It joins a drone's motor to the end of its arm. Datum: rotor axis at the arm's mid-height; x outward, z up, mm.

- Arm: square tube, 20 inside, inner corners about 0.5 radius, ending at x = -25. M3 screws come through its 1 mm sides at x = -46 and -68, z = -2, and from below at x = -30 and -68.
- Motor: 45 across, foot at z = 9, with a 14 x 1.5 spigot and four M3 threads on a 25 circle at 45° to the arm. It draws air through its foot between radii 9.5 and 20.5.
- Three 2.2 mm motor leads and two thin lamp leads come out of the arm; the motor's rise at x = -14.
- A lamp, 44 across and centred on the rotor axis, lies below z = -0.4. Two of its screw heads, on the same 25 circle, reach z = 2.
- 24 N thrust, 0.55 N m; motor heat should reach the arm.
- 300 a year.

Heat and a stiff joint both ask for metal, so the seat is milled from 6061-T6 and anodised: a 44 mm disc with a plug that enters the arm.

The plug is 19.7 mm square and 47 mm long. Its long edges are chamfered 0.5 mm to clear the tube's inner corners, and a 2.5 mm collar stops on the end of the tube's top wall. The side screws sit 22 mm apart, so thrust loads the outer pair with 24 x 68 / 22 = 74 N. Bosses give each screw about 4.8 mm of thread; between them the plug is hollowed to 1 mm walls.

A 10 mm channel leads the cables through the plug and up into the motor. It takes the place of one air window, and three remain. These open onto the lamp, so the motor's need for air is not met as drawn: besides what the channel brings, air reaches them only through the 0.4 mm gap above the lamp, 3.14 x 44 x 0.4 = 55 mm² for about 540 mm² of windows. The disc's rim must get a notch 20 mm wide and 6 mm high at each window, open to the underside: 3 x 20 x 6 = 360 mm² more, with 3 mm of rim left above. The motor's spigot centres in a 14.04 mm bore. Underneath, a 33 mm pocket leaves a 3 mm floor, so the motor's screw heads stay above the lamp's. Motor face, bore and plug are cut in one set-up, which keeps the rotor square to the arm.

The model, in CadQuery:

```python
"""Motor seat. Motor and boom are both screwed to it metal on metal; it also leads the stator's heat into the boom."""

import math

import cadquery as cq

M3 = 3
BOARD_HOLE = 3.2
BOOM = 22
BOOM_SHORT = 25
TIP_SCREWS, TIP_SCREW_Z, TIP_BOLTS = (21, 43), -2, (5, 43)  # back from the boom's end: through its sides into the motor seat, and from below
PLUG, PLUG_L, PLUG_WALL, PLUG_BOSS, PLUG_LEVELS, PLUG_R, COLLAR = 19.7, 47, 1, 6, (1.5, -5), 4.2, 2.5  # the motor seat's end in the boom
PLUG_CHAMFER = 0.5  # on its four long edges, clear of the tube's round inside corners
MOTOR_PCD = 25
MOTOR_SCREW_Z = 6
MOTOR_PILOT = (14, 1.5)
MOTOR_SCREWS = [(sx * MOTOR_PCD / 8 ** 0.5, sy * MOTOR_PCD / 8 ** 0.5) for sx, sy in ((1, 1), (-1, 1), (-1, -1), (1, -1))]
LEAD_GAP = 10
SEAT_D, SEAT_H, SEAT_BORE, SEAT_POCKET = 44, 9, MOTOR_PILOT[0] + 0.04, 33
AIR_R, SPOKE_W, AIR_CORNER = (9.5, 20.5), 6.5, 2.8


def air_window():
    def corner(radius, side):
        angle = side * (math.pi / 4 - math.asin(SPOKE_W / 2 / radius))
        return radius * math.cos(angle), radius * math.sin(angle)

    inner, outer = AIR_R
    return (
        cq.Workplane()
        .moveTo(*corner(inner, -1))
        .lineTo(*corner(outer, -1))
        .threePointArc((outer, 0), corner(outer, 1))
        .lineTo(*corner(inner, 1))
        .threePointArc((inner, 0), corner(inner, -1))
        .close()
        .extrude(SEAT_H)
        .edges("|Z")
        .fillet(AIR_CORNER)
    )


def plug_pockets():
    """The hollows of the seat's plug, each with the height of its floor: the full width above the screws, the leads' channel, and two bays between the screws' bosses."""
    root, wide, (first, second) = -BOOM_SHORT, PLUG - 2 * PLUG_WALL, TIP_SCREWS
    beyond = root - PLUG_L - PLUG_R
    rows = [(beyond, root, wide, PLUG_LEVELS[0]), (beyond, -AIR_R[0], LEAD_GAP, PLUG_LEVELS[1]),
            (root - second + PLUG_BOSS / 2, root - first - PLUG_BOSS / 2, wide, -PLUG / 2), (root - first + PLUG_BOSS / 2, root - TIP_BOLTS[0] - PLUG_BOSS / 2, wide, -PLUG / 2)]
    return [
        cq.Workplane(origin=(x0, 0, floor))
        .box(x1 - x0, width, BOOM, centered=(False, True, False))
        .edges("|Z")
        .fillet(PLUG_R)
        for x0, x1, width, floor in rows
    ]


root = -BOOM_SHORT

# the disc, the plug, and the collar between them that stops on the boom's end
neck = cq.Workplane(origin=(root + COLLAR, 0, 0)).box(BOOM_SHORT - COLLAR, PLUG, SEAT_H, centered=(False, True, False))
junction = -math.sqrt((SEAT_D / 2) ** 2 - (PLUG / 2) ** 2)
disc = (
    cq.Workplane()
    .circle(SEAT_D / 2)
    .extrude(SEAT_H)
    .union(neck)
    .edges("|Z")
    .edges(cq.selectors.BoxSelector((junction - 1, -PLUG, -1), (junction + 1, PLUG, SEAT_H + 1)))
    .fillet(PLUG_R)
)
collar = cq.Workplane(origin=(root, 0, -PLUG / 2)).box(COLLAR, PLUG, (PLUG + BOOM) / 2, centered=(False, True, False))
plug = (
    cq.Workplane(origin=(root - PLUG_L, 0, 0))
    .box(PLUG_L + COLLAR, PLUG, PLUG, centered=(False, True, True))
    .faces("<X")
    .edges("|Z")
    .chamfer(0.5)
    .union(collar)
    .intersect(  # the plug's chamfers run out through the collar
        cq.Workplane("YZ", origin=(root - PLUG_L, 0, 0))
        .polygon(4, 2 * (PLUG - PLUG_CHAMFER))
        .extrude(PLUG_L + COLLAR)
    )
)

seat = disc.union(plug)
for pocket in plug_pockets():
    seat = seat.cut(pocket)
for angle in (-90, 0, 90):
    seat = seat.cut(air_window().rotate((0, 0, 0), (0, 0, 1), angle))

seat = (
    seat
    .cut(cq.Workplane().circle(SEAT_BORE / 2).extrude(SEAT_H))
    .cut(cq.Workplane().circle(SEAT_POCKET / 2).extrude(MOTOR_SCREW_Z))
    .cut(cq.Workplane().pushPoints(MOTOR_SCREWS).circle(BOARD_HOLE / 2).extrude(SEAT_H))
    .cut(
        cq.Workplane("XZ")
        .pushPoints([(root - x, TIP_SCREW_Z) for x in TIP_SCREWS])
        .circle(M3 / 2)
        .extrude(PLUG / 2, both=True)
    )
    .cut(
        cq.Workplane()
        .pushPoints([(root - x, 0) for x in TIP_BOLTS])
        .circle(M3 / 2)
        .extrude(PLUG / 2, both=True)
    )
)

result = seat
```
